- Carries everything in a 5.5 g solar toy insect that shakes itself along. 300,000 a year; sills at 50 °C.
- Datum: centre of the solar panel's underside; x forward, z up, mm.
- Panel: 30 x 18, board 1 thick, crown 2.3. Holes of 1.4 at (-1.3, 3.85) and (8.8, -3.85), closed above by brittle cells.
- Motor: can 6 x 12, rear face x -7.8, axis z -3.7. Its weight sweeps radius 2, to 5 behind the can.
- Sticky foam fills the 0.7 between can and panel and pushes the panel up.
- Legs: 0.6 wire, upright stubs at y ±4.5, x 10.3, 5.4 and 0.2; thighs at z -4.9, heading 20, 153 and 161 degrees from ahead. 1 N at a foot.
- Head: meets x 15.5. Forked tongue 3.6 x 2.4, middle z -5.6, barbs hooking at x 7.05. 25 N tug. Its tab, 3.6 wide, reaches back to x 13.2 over the panel's front end and holds it down against the foam. Its hollow, 7.1 wide at x 17, takes two lugs from the neck.
- Two 0.5 leads rise to solder spots at (12.9, ±5).

So many seats in one small piece call for moulding, and ABS stays stiff at 50 °C. I make a narrow trough that opens up and down, with one slide at the neck.

The can lies in a round seat 6.2 mm wide, against a shoulder that leaves the weight 0.5 mm of clearance. Two lips on each side reach 0.3 mm over the can; slots in the belly let the tool form their undersides. Behind the motor the belly is open, and through that opening the tool forms the tail lip that holds the panel down.

The rim lies 0.3 mm under the panel, so the foam can press it up against the lip. Two 1.2 mm pegs enter the holes by 0.5 mm and stay 0.2 mm off the cells if the panel is pushed to the rim.

Each leg boss has a 0.55 mm hole to grip the stub and a slot that keeps the thigh from turning. A 1.2 mm bulkhead catches the tongue's barbs. Cups under the solder spots open to the chest for the leads.

The model, in FreeCAD:

```python
"""Body."""

import math

import FreeCAD as App
import Part
from FreeCAD import Vector

DRAFT = 1
PANEL_L, PANEL_W, BOARD_T = 30, 18, 1
RESIN_RIM, RESIN_T, RESIN_ROLL = 0.15, 1.3, 3.6  # thickness at the rim and on top, width of the rounded border
MOTOR_D, MOTOR_L = 6, 12
MOTOR_X, MOTOR_Z = -7.8, -3.7  # middle of the can's face
WEIGHT_R = 2
WIRE_D = 0.6
WIRE_BEND_R = 1.2
HIP_Y, HIP_Z = 4.5, -4.9
FRONT_HIP, MIDDLE_HIP, REAR_HIP = (10.3, 20), (5.4, 153), (0.2, 161)  # x, and the thigh's angle from straight ahead
LEG_PRESS, LEG_LEAD_IN = 0.05, 0.4  # the stub is pressed into its boss with the feet in a jig
LEG_PLAY = 0.2  # room for a drop of glue round the bend and in the slot
ABDOMEN = [
    (-20, 0.3, -0.65, -0.8, -1, -1.15),
    (-19.8, 0.95, -0.25, -0.7, -1.05, -1.5),
    (-19.2, 1.75, 0.35, -0.55, -1.05, -1.9),
    (-18, 2.65, 1.2, -0.3, -1.05, -2.5),
    (-16.5, 3.3, 2.05, -0.05, -1.2, -3.4),
    (-15, 3.7, 2.7, 0.2, -1.6, -4.5),
    (-13, 4, 3.3, 0.3, -2.6, -6.3),
    (-10.5, 4.2, 3.5, 0.3, -3.6, -7.6),
    (-7.5, 4.25, 3.5, 0.3, -3.7, -7.75),
    (-3.5, 4.25, 3.5, 0.3, -3.7, -7.75),
    (1, 4.25, 3.5, 0.3, -3.7, -7.75),
]
NECK_X = 15.5
CHEST = [
    (0.2, 4.45, 2, 0.3, -5, -9.3),
    (5, 4.45, 2, 0.3, -5, -9.3),
    (10.5, 4.4, 2, 0.3, -4.8, -9.05),
    (NECK_X, 4.3, 2, 0.3, -4.5, -8.6),
]
ABDOMEN_LEAN, CHEST_LEAN = 1.5, 5
CHEST_STEP = 1.8  # the slope from the abdomen down to the keel
HOOD_X = -PANEL_L / 2 - 0.1  # the panel's rear stop
LIP_W, LIP_X, LIP_ROOT_Z, LIP_NOSE_Z, LIP_EDGE = 3.8, -13.1, 1.6, 2.55, 0.8
RIM_Z = -0.3  # the pad presses the panel up under lip and tab, clear of the rim, and so takes up its thickness
PEGS = [(-1.3, 3.85), (8.8, -3.85)]  # on the rim; they enter the board under the cells, centre and clock it, and take a push from the side
PEG_D = 1.2
PEG_TAPER = 0.2
PEG_CLEAR = 0.2  # under the bare cells when the panel is pressed down on the rim
PEG_TOP = RIM_Z + BOARD_T - PEG_CLEAR
DIMPLE_AT, DIMPLE_SLOPE, DIMPLE_R, DIMPLE_DEPTH = (-17.2, 0, 1.67), 30, 4.5, 0.18  # on the hood
HOLLOW_X, HOLLOW_TIP_W, HOLLOW_TIP_Z, HOLLOW_R = -18.2, 1.8, -0.5, 12  # the room under the hood
RAIL_TIP_Z, RAIL_Z, HOOP_X, HOOP_R = -1.4, -3.2, -10.4, 0.8  # the belly is open behind the hoop
BAY_R = WEIGHT_R + 0.5
VENT_X, VENT_PITCH, VENT_W, VENT_TOP, VENT_DROP, KEEL_W = -8.2, 2.7, 1.2, -3.5, 0.7, 2
GROOVE_W, GROOVE_DEPTH = 1.8, 0.2
NOTCHES, NOTCH_R = [(6.7, -8.9), (10, -8.7), (13.3, -8.4)], 1  # across the keel: x and the height of the bottom
CLIP_W, CLIP_BARB, CLIP_ROOT, CLIP_LEAD = 1.1, 0.3, 0.2, 1  # four lips click over the can with 20 N
SEAT_PLAY, END_PLAY = 0.2, 0.3  # round the can and at its end; the pad holds it down in the seat
SEAT_R, SEAT_END, CAN_TOP = (MOTOR_D + SEAT_PLAY) / 2, MOTOR_X + MOTOR_L + END_PLAY, MOTOR_Z + MOTOR_D / 2
RIB_T, RIB_GAP = 1.2, 4.2  # the motor's front stop, parted for the leads
BOSS_D, BOSS_Z, BOSS_EDGE, BOSS_SKIRT = 2.9, -6.7, 0.25, 20
BOSS_ROOTS = [(0, 0.9, 3.9), (BOSS_Z, 0.6, 2.3)]  # z, and how far the skirt spreads at the y where it ends
CUP_X, CUP_Y, CUP_R, CUP_DEPTH, CUP_WALL = 12.9, 5, 2.45, 3.1, 0.9
LEAD_MOUTH_W, LEAD_WAY_W, LEAD_WAY_Z = 3, 1.6, -1.8  # each cup opens to the chest by a funnel, into which the lead falls
SPIGOT, SPIGOT_Z = [(NECK_X, 2.3, 3.75), (16.3, 2.35, 3.6), (17, 2.4, 3.3)], -2.8
ROOM_W, ROOM_LEAN, FLOOR_Z, FLOOR_R, FRONT_WALL = 6.4, 6, -7.3, 1.1, 1.2
HEAD_LEAN = 9
TONGUE_Z = -5.6
TONGUE_W, TONGUE_H, TONGUE_PLAY = 3.6, 2.4, 0.2  # at the catch; it grows by the draft toward the head
CATCH_X = 7.2
BULKHEAD_Z = -3.4
BARB = 0.55
SUMP_X, SUMP_Z = 2.6, -7.7
LEAD_IN = 0.3


def tan(angle):
    return math.tan(math.radians(angle))


def resin_height(x):
    """Height of the panel's face on its middle line, near either end."""
    drop = RESIN_T - RESIN_RIM
    radius = (RESIN_ROLL**2 + drop**2) / (2 * drop)
    return BOARD_T + RESIN_T - radius + math.sqrt(radius**2 - (abs(x) - PANEL_L / 2 + RESIN_ROLL) ** 2)


def bezier(*points):
    curve = Part.BezierCurve()
    curve.setPoles([Vector(*point) for point in points])
    return curve.toShape()


def polygon(points):
    """A closed wire."""
    return Part.makePolygon(points + points[:1])


def section(x, half, top, upper, lower, bottom, lean, full):
    """Outline across the insect: a crown, two flanks that lean in toward the belly, and a keel."""
    waist, crown, keel = half - (upper - lower) * tan(lean), full * (top - upper), 0.55 * (lower - bottom)
    back = [(0, top), (full * half, top), (half + crown * tan(lean), upper + crown), (half, upper)]
    belly = [(waist, lower), (waist - keel * tan(lean), lower - keel), (0.55 * waist, bottom), (0, bottom)]
    curves = [back, [back[-1], belly[0]], belly]
    edges = [bezier(*[(x, y, z) for y, z in points]) for points in curves]
    edges += [bezier(*[(x, -y, z) for y, z in points[::-1]]) for points in curves[::-1]]
    return Part.Wire(edges)


def skin(rows, lean, full=0.55):
    sections = [section(*row, lean, full) for row in rows]
    return Part.makeLoft(sections, True, False, False, 8)


def across(outline, width):
    """A side outline (x, z), drawn out to both sides of the middle."""
    face = Part.Face(polygon([Vector(x, -width / 2, z) for x, z in outline]))
    return face.extrude(Vector(0, width, 0))


def along(outline, x0, x1):
    """A cross outline (y, z), drawn out from x0 to x1."""
    face = Part.Face(polygon([Vector(x0, y, z) for y, z in outline]))
    return face.extrude(Vector(x1 - x0, 0, 0))


def pair(shape):
    """The shape and its mirror image on the other side of the insect."""
    return Part.makeCompound([shape, shape.mirror(Vector(0, 0, 0), Vector(0, 1, 0))])


def slice_of(x0, x1, z0, z1):
    """A slice across the body, x0 to x1 at z0, that opens by the draft toward z1."""
    more = abs(z1 - z0) * tan(DRAFT)
    return across([(x0, z0), (x1, z0), (x1 + more, z1), (x0 - more, z1)], PANEL_W)


def trough(x0, x1, radius, z):
    """A round-bottomed channel about an axis at height z, open upward."""
    mouth = radius - z * tan(DRAFT)
    left, right = Vector(-PANEL_L, -radius, z), Vector(-PANEL_L, radius, z)
    arc = Part.Arc(left, Vector(-PANEL_L, 0, z - radius), right).toShape()
    sides = Part.makePolygon([right, Vector(-PANEL_L, mouth, 0), Vector(-PANEL_L, -mouth, 0), left])
    shape = Part.Face(Part.Wire([arc] + sides.Edges)).extrude(Vector(2 * PANEL_L, 0, 0))
    return shape.common(slice_of(x0, x1, z - radius - 0.1, 1))


def trench(x0, x1, mouth, depth, lean, radius=0):
    """A channel with leaning sides and a flat floor, open upward."""
    floor = mouth / 2 - depth * tan(lean)
    shape = along([(-mouth / 2, 0), (-floor, -depth), (floor, -depth), (mouth / 2, 0)], x0, x1)
    if radius:
        corners = [e for e in shape.Edges if e.CenterOfMass.z < -depth + 0.01 and abs(e.CenterOfMass.y) > 0.01]
        shape = shape.makeFillet(radius, corners)
    return shape


VENTS = [(VENT_X + k * VENT_PITCH, VENT_TOP - k * VENT_DROP) for k in range(3)]
CLIP_Y = MOTOR_D / 2 - CLIP_BARB
CLIP_Z = MOTOR_Z + math.sqrt((MOTOR_D / 2) ** 2 - CLIP_Y**2)
HIPS = [
    App.Placement(Vector(x, side * HIP_Y, HIP_Z), App.Rotation(Vector(0, 0, 1), side * angle))
    for x, angle in (FRONT_HIP, MIDDLE_HIP, REAR_HIP)
    for side in (-1, 1)
]


def body_room():
    """All that is hollowed out of the body from above."""
    room = trench(0, NECK_X, ROOM_W, -FLOOR_Z, ROOM_LEAN, FLOOR_R)
    room = room.common(slice_of(SEAT_END + RIB_T, NECK_X - FRONT_WALL, FLOOR_Z - 1, 1))
    # motor seat, and the narrower bay behind it whose shoulder stops the can
    room = room.fuse(trough(MOTOR_X, SEAT_END, SEAT_R, MOTOR_Z + SEAT_PLAY / 2))
    room = room.fuse(trough(HOOP_X - 1, MOTOR_X, BAY_R, MOTOR_Z))
    # the stop ribs end level with the can, under the foam pad
    room = room.fuse(Part.makeBox(RIB_T, 2 * SEAT_R, -CAN_TOP, Vector(SEAT_END, -SEAT_R, CAN_TOP)))
    # a sump cores out the keel and parts the ribs; ahead of them it widens for the head's barbs
    room = room.fuse(trench(SUMP_X, CATCH_X, RIB_GAP - 2 * SUMP_Z * tan(DRAFT), -SUMP_Z, DRAFT, LEAD_IN))
    deep = TONGUE_H / 2 + TONGUE_PLAY - TONGUE_Z
    barb_w = TONGUE_W + 2 * (BARB + TONGUE_PLAY / 2 + deep * tan(DRAFT))
    room = room.fuse(trench(SEAT_END + RIB_T, CATCH_X, barb_w, deep, DRAFT))
    # shoulder cups and the leads' way into them
    cup = bowl(CUP_R - CUP_WALL, CUP_DEPTH - CUP_WALL)
    room = room.fuse([cup.translated(Vector(CUP_X, y, 0)) for y in (CUP_Y, -CUP_Y)])
    room = room.fuse(across([(CUP_X - LEAD_WAY_W / 2, LEAD_WAY_Z), (CUP_X + LEAD_WAY_W / 2, LEAD_WAY_Z), (CUP_X + LEAD_MOUTH_W / 2, 0), (CUP_X - LEAD_MOUTH_W / 2, 0)], 2 * CUP_Y))
    room = room.removeSplitter()
    # the bulkhead that the barbs click behind
    return room.cut(slice_of(CATCH_X, CATCH_X + FRONT_WALL, BULKHEAD_Z, SUMP_Z - 1))


def bowl(radius, depth):
    wall = bezier((radius, 0, 0), (radius - 0.05, 0, -0.65 * depth), (0.7 * radius, 0, -depth), (0.2 * radius, 0, -depth))
    rest = Part.makePolygon([Vector(0.2 * radius, 0, -depth), Vector(0, 0, -depth), Vector(0, 0, 0), Vector(radius, 0, 0)])
    return Part.Face(Part.Wire([wall] + rest.Edges)).revolve(Vector(0, 0, 0), Vector(0, 0, 1), 360)


def motor_clips():
    """Lips over the two front vents, through which their undersides are moulded."""
    wall = SEAT_R + CLIP_ROOT
    outline = [(CLIP_Y, CLIP_Z), (wall, CLIP_Z - CLIP_LEAD), (wall, CLIP_Z + CLIP_LEAD), (CLIP_Y, CLIP_Z + 0.2)]
    return [pair(along(outline, x - CLIP_W / 2, x + CLIP_W / 2)) for x, _ in VENTS[1:]]


def vent(x, top, clipped):
    """A pair of slots in the belly; under a clip each runs on up to its lip."""
    low, out, wall = -9, PANEL_W / 3, SEAT_R + CLIP_ROOT / 2
    roof = [(wall + 0.05, top), (wall, CLIP_Z - CLIP_LEAD * (wall - CLIP_Y) / (SEAT_R + CLIP_ROOT - CLIP_Y)), (CLIP_Y, CLIP_Z), (KEEL_W / 2 + 0.1, CLIP_Z)] if clipped else [(KEEL_W / 2 + 0.1, top)]
    slot = along([(KEEL_W / 2, low), (out, low), (out, top)] + roof, -PANEL_L, 0)
    return pair(slot.common(slice_of(x - VENT_W / 2, x + VENT_W / 2, CLIP_Z + 1, low - 1)))


def vents():
    return [vent(x, top, clipped=k > 0) for k, (x, top) in enumerate(VENTS)]


def tail_room():
    """The opening under hood and lip, moulded from below."""
    low, end, half = -9, HOOP_X - 1, BAY_R + 0.1
    tip, root = Vector(HOLLOW_X, HOLLOW_TIP_W / 2, low), Vector(HOOD_X, half, low)
    chord = root - tip
    sagitta = HOLLOW_R - math.sqrt(HOLLOW_R**2 - (chord.Length / 2) ** 2)
    middle = (tip + root) * 0.5 + Vector(-chord.y, chord.x, 0) * (sagitta / chord.Length)
    tip_2, middle_2, root_2 = [Vector(p.x, -p.y, p.z) for p in (tip, middle, root)]
    edges = Part.makePolygon([
        root,
        Vector(HOOD_X, half + 1, low),
        Vector(end, half + 1, low),
        Vector(end, -half - 1, low),
        Vector(HOOD_X, -half - 1, low),
        root_2,
    ]).Edges
    edges.append(Part.Arc(root_2, middle_2, tip_2).toShape())
    edges.append(Part.LineSegment(tip_2, tip).toShape())
    edges.append(Part.Arc(tip, middle, root).toShape())
    room = Part.Face(Part.Wire(edges)).extrude(Vector(0, 0, -2 * low))
    # an arch from the front, and a sloping ceiling from the side
    arch = [(half - low * tan(DRAFT) - 0.1, low), (half - 0.1, 0), (LIP_W / 2 + 0.05, LIP_ROOT_Z - 0.3), (LIP_W / 2 + 0.02, BOARD_T + RESIN_T)]
    room = room.common(along(arch + [(-y, z) for y, z in arch[::-1]], -PANEL_L, 0))
    ceiling = [(HOLLOW_X - 0.1, HOLLOW_TIP_Z), (HOOD_X, LIP_ROOT_Z), (LIP_X, resin_height(LIP_X)), (LIP_X + 0.1, RIM_Z), (end, RIM_Z), (end, low), (HOLLOW_X - 0.1, low)]
    return room.common(across(ceiling, PANEL_W))


def tongue_growth(x):
    """How much each face of the tongue stands further out at x than at the catch."""
    return (x - CATCH_X) * tan(DRAFT)


def tongue_way():
    """The holes in front wall and bulkhead, with a lead-in. The pad lifts the head by its tab, so the tongue bears on their roofs."""
    middle = TONGUE_Z - TONGUE_PLAY / 2
    sections = []
    for x, flare in ((CATCH_X - 0.1, 0), (NECK_X - LEAD_IN, 0), (NECK_X, LEAD_IN)):
        more = TONGUE_PLAY + 2 * tongue_growth(x) + flare
        y, z = (TONGUE_W + more) / 2, (TONGUE_H + more) / 2
        sections.append(polygon([Vector(x, -y, middle - z), Vector(x, y, middle - z), Vector(x, y, middle + z), Vector(x, -y, middle + z)]))
    return Part.makeLoft(sections, True, True)


def leg_socket():
    """Hole for the stub and slot for the thigh, in the leg's own frame. The hole grips the stub, the slot's roof bears the toy, and its sides keep the leg from turning."""
    hole, roof, mouth = (WIRE_D + LEG_PLAY) / 2, WIRE_D / 2, BOSS_Z - HIP_Z - 0.1
    grip = (WIRE_D - LEG_PRESS) / 2
    socket = turned((0, 0), (hole, 0), (hole, WIRE_BEND_R), (grip, WIRE_BEND_R + LEG_LEAD_IN), (grip, -HIP_Z), (0, -HIP_Z))
    side = -hole - 0.01
    start, end = Vector(roof, side, WIRE_BEND_R), Vector(WIRE_BEND_R, side, roof)
    middle = WIRE_BEND_R - (WIRE_BEND_R - roof) * math.sqrt(0.5)
    bend = Part.Arc(start, Vector(middle, side, middle), end).toShape()
    rest = Part.makePolygon([
        end,
        Vector(BOSS_D, side, roof),
        Vector(BOSS_D, side, mouth),
        Vector(-hole - 0.08, side, mouth),
        Vector(-hole - 0.02, side, WIRE_BEND_R),
        start,
    ])
    slot = Part.Face(Part.Wire([bend] + rest.Edges)).extrude(Vector(0, -2 * side, 0))
    return socket.fuse(slot).removeSplitter()


def chest():
    """The deep front of the body, with a slope behind and notches across its keel."""
    x, keel = CHEST[0][0], CHEST[0][5]
    shape = skin(CHEST, CHEST_LEAN)
    shape = shape.cut(across([(x - 1, 3), (x - 1, keel - 1), (x + CHEST_STEP + 1.3, keel - 1), (x + 0.3, keel + CHEST_STEP), (x + 0.05, 3)], PANEL_W))
    return shape.cut([Part.makeCylinder(NOTCH_R, 2 * PANEL_W, Vector(x, -PANEL_W, z - NOTCH_R), Vector(0, 1, 0)) for x, z in NOTCHES])


def boss_pair():
    """Two upright columns for the legs, whose skirts sweep out into the flanks."""
    lean = math.radians(BOSS_SKIRT)
    shoulder = Vector(BOSS_D / 2 * math.cos(lean), HIP_Y + BOSS_D / 2 * math.sin(lean), 0)
    sections = []
    for z, flare, root in BOSS_ROOTS:
        inset = -z * tan(DRAFT)
        x, y = shoulder.x - inset, shoulder.y - inset / 2
        skirt = [(x, y), (x + 0.25, y - 0.25 / math.tan(lean)), (x + flare, root)]
        edges = []
        for side in (1, -1):
            nose = Part.Arc(Vector(-side * x, side * y, z), Vector(0, side * (HIP_Y + BOSS_D / 2 - inset), z), Vector(side * x, side * y, z))
            edges.append(nose.toShape())
            edges.append(bezier(*[(side * u, side * v, z) for u, v in skirt]))
            edges.append(Part.LineSegment(Vector(side * (x + flare), side * root, z), Vector(side * (x + flare), -side * root, z)).toShape())
            edges.append(bezier(*[(side * u, -side * v, z) for u, v in skirt[::-1]]))
        sections.append(Part.Wire(edges))
    shape = Part.makeLoft(sections, True, True)
    rim = [e for e in shape.Edges if e.CenterOfMass.z < BOSS_Z + 0.01 and abs(e.CenterOfMass.y) > root]
    return shape.makeFillet(BOSS_EDGE, rim)


def spigot():
    """The lugs that enter the head, and take a push on its cheek off the tongue."""
    lean = (RIM_Z - SPIGOT_Z) * tan(HEAD_LEAN)
    sections = []
    for x, inner, outer in SPIGOT:
        sections.append(polygon([Vector(x, inner, RIM_Z), Vector(x, inner, SPIGOT_Z), Vector(x, outer - lean, SPIGOT_Z), Vector(x, outer, RIM_Z)]))
    return pair(Part.makeLoft(sections, True, True))


def peg():
    """A pilot for the panel, with a lead-in."""
    return turned((0, RIM_Z), (PEG_D / 2, RIM_Z), (PEG_D / 2, PEG_TOP - PEG_TAPER), (PEG_D / 2 - LEAD_IN, PEG_TOP), (0, PEG_TOP))


def make_body():
    body = skin(ABDOMEN, ABDOMEN_LEAN)
    # belly scooped out behind the hoop
    tip = ABDOMEN[0][0] - 1
    scoop = across([(tip, RAIL_TIP_Z), (tip, -10), (HOOP_X + 0.25, -10), (HOOP_X, RAIL_Z)], 2 * PANEL_W)
    corner = [e for e in scoop.Edges if e.CenterOfMass.distanceToPoint(Vector(HOOP_X, 0, RAIL_Z)) < 0.01]
    body = body.cut(scoop.makeFillet(HOOP_R, corner))
    # grooves between the ribs of the abdomen
    belly, groove_r = MOTOR_Z - ABDOMEN[-1][5], (GROOVE_W**2 / 4 + GROOVE_DEPTH**2) / (2 * GROOVE_DEPTH)
    axis = Vector(0, 0, MOTOR_Z), Vector(1, 0, 0)
    for x, top in VENTS:
        reach = math.degrees(math.acos((MOTOR_Z - top + 0.4) / belly))
        circle = Part.makeCircle(groove_r, Vector(x, 0, MOTOR_Z + GROOVE_DEPTH - belly - groove_r), Vector(0, 1, 0))
        face = Part.Face(Part.Wire([circle]))
        face.rotate(*axis, -reach)
        body = body.cut(face.revolve(*axis, 2 * reach))
    body = body.fuse(chest())
    # leg bosses and shoulder cups
    bosses = boss_pair()
    body = body.fuse([bosses.translated(Vector(x, 0, 0)) for x, _ in (FRONT_HIP, MIDDLE_HIP, REAR_HIP)])
    cup = bowl(CUP_R, CUP_DEPTH)
    body = body.fuse([cup.translated(Vector(CUP_X, y, 0)) for y in (CUP_Y, -CUP_Y)])
    # flat rim for the panel; the hood keeps its lip, which has a rounded nose
    start, end = Vector(LIP_X, -PANEL_W, LIP_NOSE_Z), Vector(LIP_X - LIP_EDGE, -PANEL_W, LIP_NOSE_Z + LIP_EDGE)
    bulge = LIP_EDGE * math.sqrt(0.5)
    nose = Part.Arc(start, Vector(LIP_X - LIP_EDGE + bulge, -PANEL_W, LIP_NOSE_Z + bulge), end).toShape()
    rest = Part.makePolygon([
        end,
        Vector(LIP_X - LIP_EDGE, -PANEL_W, 5),
        Vector(NECK_X + 1, -PANEL_W, 5),
        Vector(NECK_X + 1, -PANEL_W, RIM_Z),
        Vector(LIP_X, -PANEL_W, RIM_Z),
        start,
    ])
    body = body.cut(Part.Face(Part.Wire([nose] + rest.Edges)).extrude(Vector(0, 2 * PANEL_W, 0)))
    for y in (LIP_W / 2, -LIP_W / 2 - PANEL_W / 2):
        body = body.cut(Part.makeBox(PANEL_L + 1, PANEL_W / 2, 5, Vector(HOOD_X, y, RIM_Z)))
    slope = App.Rotation(Vector(0, 1, 0), -DIMPLE_SLOPE)
    centre = Vector(*DIMPLE_AT) + slope.multVec(Vector(0, 0, DIMPLE_R - DIMPLE_DEPTH))
    body = body.cut(Part.makeSphere(DIMPLE_R, centre, Vector(0, 1, 0)))
    body = body.fuse(spigot()).removeSplitter()
    # inside
    for room in (body_room(), tail_room(), tongue_way()):
        body = body.cut(room)
    body = body.fuse(motor_clips())
    body = body.cut(vents())
    socket = leg_socket()
    body = body.cut([socket.transformed(hip.toMatrix()) for hip in HIPS])
    pilot = peg()
    body = body.fuse([pilot.translated(Vector(x, y, 0)) for x, y in PEGS])
    return body.removeSplitter()


def turned(*outline):
    """A round piece from its half section (radius, z)."""
    face = Part.Face(polygon([Vector(radius, 0, z) for radius, z in outline]))
    return face.revolve(Vector(0, 0, 0), Vector(0, 0, 1), 360)


result = make_body()
Part.show(result)
```
